When the user turns the screw that presses a steriliser's lid down, friction tries to turn the lid too. Two equal rods, 105 mm apart with the screw midway, must prevent that and let the lid slide 15 mm.

Datum: the lid's top face. Each rod stands in an M10 hole there, threaded 16 mm deep. A round plate on the lid leaves 8.5 mm from the rod's axis. Above is the beam, with a 14.5 mm blind bore, 55 mm deep. Its underside is 11 mm above the datum with the lid raised and 26 mm with it shut.

Assume the full 20 N·m of the screw reaches the rods, which is 190 N on each. The place is warm and damp, and the rods must come out again after years of service. Order quantity: 1,200 a year.

The rod must stay in the beam at both ends of the travel. With 62 mm above the lid it enters 51 mm when raised and 36 mm when shut, and in the raised position 4 mm remains before the bore's end.

Its diameter is 14 mm, so it slides with 0.5 mm of play in the bore and passes the plate by 1.5 mm. Below the shoulder is a 14 mm M10 stud with a relief of 7.8 mm diameter, so that the shoulder pulls down flat. That relief is the weakest section: 190 N × 26 mm is 4.9 N·m, or about 106 MPa, half the yield of 304 stainless. Stainless also suits the damp.

I turn it from bar in one piece with its stud. A 4 mm cross hole, 8 mm below the top, takes a tommy bar, so the rod can be tightened and removed without flats. The tip is chamfered 1 mm to find the bore.

The model, in build123d:

```python
"""Guide rod."""

from math import radians, sin, tan
from build123d import *

ROD_D = 14
ROD_L = 62
ROD_STUD = 14
ROD = [(0, -ROD_STUD), (4, -ROD_STUD), (5, 1 - ROD_STUD), (5, -4), (3.9, -4), (3.9, 0), (ROD_D / 2, 0), (ROD_D / 2, ROD_L - 1), (ROD_D / 2 - 1, ROD_L), (0, ROD_L)]


def path(points, close=False):
    """Straight lines through (x, y), rounded where a point has a radius as its third number."""
    edges, ends = [], [Vector(*p[:2]) for p in points]
    for i, p in enumerate(points):
        if len(p) == 2:
            edges.append([ends[i]])
            continue
        a, b = ((ends[k % len(ends)] - ends[i]).normalized() for k in (i - 1, i + 1))
        half = radians(a.get_angle(b)) / 2
        edges.append([ends[i] + a * p[2] / tan(half), ends[i] + (a + b).normalized() * p[2] * (1 / sin(half) - 1), ends[i] + b * p[2] / tan(half)])
    lines = [Edge.make_line(a[-1], b[0]) for a, b in zip(edges, edges[1:] + edges[:close])]
    return Wire(lines + [Edge.make_three_point_arc(*e) for e in edges if len(e) == 3])


def shape(points):
    return Face(path(points, True))


def turned(profile, mode=Mode.ADD):
    revolve(Plane.XZ * shape(profile), Axis.Z, mode=mode)


def drill(d, depth, places, way=(0, 0, -1), point=False):
    """Holes from each place along the way; a blind one ends in the drill's point."""
    hole = Solid.revolve(Plane.XZ * shape([(0, 0), (d / 2, 0), (d / 2, depth), (0, depth + point * d / 2 / tan(radians(59)))]), 360, Axis.Z)
    add([Plane(at, z_dir=way).location * hole for at in places], mode=Mode.SUBTRACT)


with BuildPart() as rod:
    turned(ROD)
    drill(4, ROD_D, [(0, ROD_D / 2, ROD_L - 8)], (0, -1, 0))  # for a tommy bar

result = rod.part
```
